The middle layer of a robot's electronics stack needs a wall round its motor-driver board. Take the rim of the battery case below, 54 mm square with 5.5 mm corners, and its centre as datum, x rearward and y right. The board is 50.2 mm square and 1 mm thick, with its underside at z 0.8, clamped at its corners between posts of the layers below and above; the posts fill the corners of a 50.6 mm square with 2.8 mm corner radii, each from 19.3 mm off both centre lines outward, and the upper layer's rim is at z 7.2. On the board stand motor sockets 13.9 mm wide, two facing rearward at y ±8 and two facing right at x ±8. In front are a power socket 10.2 mm wide at y −9.8 and two slide switches at y 2.2 and 11, whose 2 mm levers travel 2 mm and end 27.1 mm from the centre. Flame class V-0 is required; 3,000 a year.

The posts carry the clamping force, so this wall only has to close the gap and let the plugs in. I make it 7 mm high, which leaves 0.2 mm under the upper layer: the screws then squeeze the board and not the frame. V-0 ABS meets the flame class, provided that the grade is listed V-0 at 1 mm or thinner: a listing holds only down to its stated thickness, and this wall is 1.06 mm at its corners.

The wall is 1.5 mm thick along its sides and 1.06 mm at the corners, where the posts need a tighter radius inside than outside. Its inside, 51 mm at the upper rim, fits over the posts with at least 0.1 mm to spare a side. Four low ledges, 0.8 mm high, reach 0.5 mm under the board's edges and support it between the corners.

Seven closed windows would need slides on three sides. I leave every window open to the upper rim, with ends leaning 3°, and a plain two-part mould makes the frame. The next layer closes the windows when it is stacked on.

The switch levers end almost level with the wall, so their windows have 45° bevels for a fingertip. A shallow slot on the left lets a blade part the layers.

CAD program (CadQuery, mm):

```python
"""Driver frame. x runs rearward and y right; z = 0 is 9.5 mm below the battery case's rim, which is at BASE_TOP."""

import cadquery as cq
from math import cos, radians, tan

DRAFT = 0.7
CHEEK_DRAFT = 3  # of windows that are open to a rim, where the mould shuts steel on steel
PLAY = 0.2  # between moulded faces
STACK = 54
STACK_R = 5.5
WALL = 1.5
ROOM = STACK - 2 * WALL
POST_FROM = 19.3
SPIGOT_R = 2.8
BASE_TOP = 9.5
FRAME_TOP = 16.5
BOARD_T = 1
DRIVER_Z = BASE_TOP + 0.8
DRIVER_TOP = DRIVER_Z + BOARD_T
SOCKET_PITCH = 2
MOTOR_PORTS = [(26.6, -8, 0), (26.6, 8, 0), (8, 26.6, 90), (-8, 26.6, 90)]  # x, y and way of the mouth
XT30 = (9, 10.2, 5.2)
XT30_Y = -9.8
SWITCH_Y = (11, 2.2)
SWITCH_WINDOW, SWITCH_BEVEL = 5, 0.6
PRY_X, PRY = -14.5, (7, 1)


def drafted(size, radius):
    """A rounded square block that has its full size at FRAME_TOP and narrows toward BASE_TOP."""
    face = cq.Sketch().rect(size, size).vertices().fillet(radius)
    return cq.Workplane("XY", origin=(0, 0, FRAME_TOP)).placeSketch(face).extrude(BASE_TOP - FRAME_TOP, taper=DRAFT)


def side_plane(way, distance=STACK / 2):
    """A stack wall seen from outside, with z outward and y up; way is its direction in degrees."""
    out = {0: cq.Vector(1, 0, 0), 90: cq.Vector(0, 1, 0), 180: cq.Vector(-1, 0, 0), 270: cq.Vector(0, -1, 0)}[way]
    return cq.Plane(origin=out * distance, xDir=cq.Vector(0, 0, 1).cross(out), normal=out)


def notch(way, at, width, bottom, top, depth=WALL + 0.5, bevel=0):
    """A window that is open toward top, cut through a stack wall from 1 outside it; a bevel narrows it inward."""
    flare = abs(top - bottom) * tan(radians(CHEEK_DRAFT)) / cos(radians(bevel))
    corners = [(at - width / 2, bottom), (at + width / 2, bottom), (at + width / 2 + flare, top), (at - width / 2 - flare, top)]
    return cq.Workplane(side_plane(way, STACK / 2 + 1)).polyline(corners).close().extrude(-depth - 1, taper=bevel)


def socket_width(pins):
    return SOCKET_PITCH * pins + 1.9


def frame_room():
    """The inside of the driver frame, with the windows of its sockets and switches."""
    windows = [(way, y if way == 0 else -x, socket_width(6)) for x, y, way in MOTOR_PORTS]
    windows += [(180, -XT30_Y, XT30[1]), *((180, -y, SWITCH_WINDOW) for y in SWITCH_Y)]
    bevel = 1 + SWITCH_BEVEL
    # ledges under the board
    ledges = (
        cq.Workplane("XY", origin=(0, 0, BASE_TOP))
        .polarArray(ROOM / 2, 0, 360, 4)
        .rect(1.8, 2 * POST_FROM - 3)
        .extrude(DRIVER_Z - BASE_TOP)
        .edges("|Z")
        .fillet(0.4)
    )
    room = drafted(ROOM, SPIGOT_R + 0.15).cut(ledges)
    for way, at, width in windows:
        room = room.union(notch(way, at, width + 0.5, DRIVER_TOP - PLAY, FRAME_TOP))
    for y in SWITCH_Y:
        room = room.union(
            notch(180, -y, SWITCH_WINDOW + 0.5 + 2 * bevel, DRIVER_TOP - PLAY - bevel, FRAME_TOP + 2 * bevel, 1, 45)
        )
    return room


result = (
    drafted(STACK, STACK_R)
    .cut(frame_room())
    .cut(notch(270, PRY_X, PRY[0], BASE_TOP + 0.6, BASE_TOP, 1))
)
```
